Two of these carry a power supply's 12 V output, one for each pole, at 208 A continuously. That makes 120,000 a year of one common part.

It stands on a circuit board 1.6 mm thick. Measured forward from the board's rear edge, it may use a strip from 2.5 to 49.5 mm. Plated holes of 4.5 mm lie on its line at 15.5, 29.5 and 43.5 mm. In one place the current comes in from the board along the whole strip. In the other it comes from a shunt that lies against the bar's side, 8 mm high, over the foremost 14 mm.

The chassis clip takes a contact 20 mm high and 3 mm thick, from 9 to 29 mm above the board, with its tip 10.5 mm behind the edge. It presses on both broad faces and resists entry with 25 N. A steel panel stands 0.5 mm behind the board's edge, with a slot for the contact only. The cover is 33 mm above the board.

Copper strip 3 mm thick, blanked and tinned, gives 3 x 20 = 60 mm² at the contact: 208 / 60 = 3.5 A/mm².

The body stands on the board along its full 47 mm, so the solder joint is 141 mm² and takes 1.5 A/mm² where the current comes from the board. The joint with the shunt is 14 x 8 = 112 mm² and takes 1.9 A/mm². Three 3 mm legs locate it in the holes. The body ends 3 mm before the panel, and only the 20 mm high blade goes on through the slot.

The upper front corner is cut to a slope, from 15 mm high at the end to the full 29 mm after 35 mm. Little current flows there. Even with the shunt feeding the first 14 mm, the bar is 20.6 mm high where all 208 A has entered, which is more than the blade has.

The nose is bevelled at 20° on both broad faces down to 1 mm, so it opens the clip gradually.

CAD program (CadQuery, mm):

```python
"""Bus bar, drawn lying flat.

x runs rearward from its front end, which is 49.5 mm before the board's rear edge; y runs up from the board's top.
BUS_Y, BUS_ROOT and BUS_TIP are places on a scale that has the board's rear edge at 555.5.
"""

from math import radians, tan
import cadquery as cq

BOARD_T = 1.6
BUS_T = 3
BUS_H = 20
BUS_Y = 506
BUS_ROOT = 553
BUS_TIP = 566
BUS_LIFT = 9
BUS_LEG, BUS_LEGS, BUS_SLOPE = 3, (6, 20, 34), 14
NOSE_ANGLE = 20
LEAD_L = BOARD_T + 1.2


def contact(thickness, root, tip, low, high, legs, leg, slope):
    """A flat contact that stands on the board, with solder legs and a blade."""
    blade = (
        cq.Workplane("XY")
        .polyline([
            (0, 0), (root, 0), (root, low),
            (tip - 1.5, low), (tip, low + 1.5), (tip, high - 1.5), (tip - 1.5, high),
            (2.5 * slope, high), (0, high - slope),
        ])
        .close()
        .extrude(thickness / 2, both=True)
    )
    solder_legs = (
        cq.Workplane("XY")
        .pushPoints([(y, -LEAD_L / 2) for y in legs])
        .rect(leg, LEAD_L)
        .extrude(thickness / 2, both=True)
    )
    return blade.union(solder_legs)


thickness = BUS_T
tip, angle = BUS_TIP - BUS_Y, radians(NOSE_ANGLE)

blank = contact(thickness, BUS_ROOT - BUS_Y, tip, BUS_LIFT, BUS_LIFT + BUS_H, BUS_LEGS, BUS_LEG, BUS_SLOPE)

nose = (
    cq.Workplane("XZ")
    .polyline([
        (tip, thickness / 6),
        (tip, thickness / 2),
        (tip - thickness / 3 / tan(angle), thickness / 2),
    ])
    .close()
    .extrude(2 * BUS_H, both=True)
)

result = blank.cut(nose).cut(nose.mirror("XY"))
```
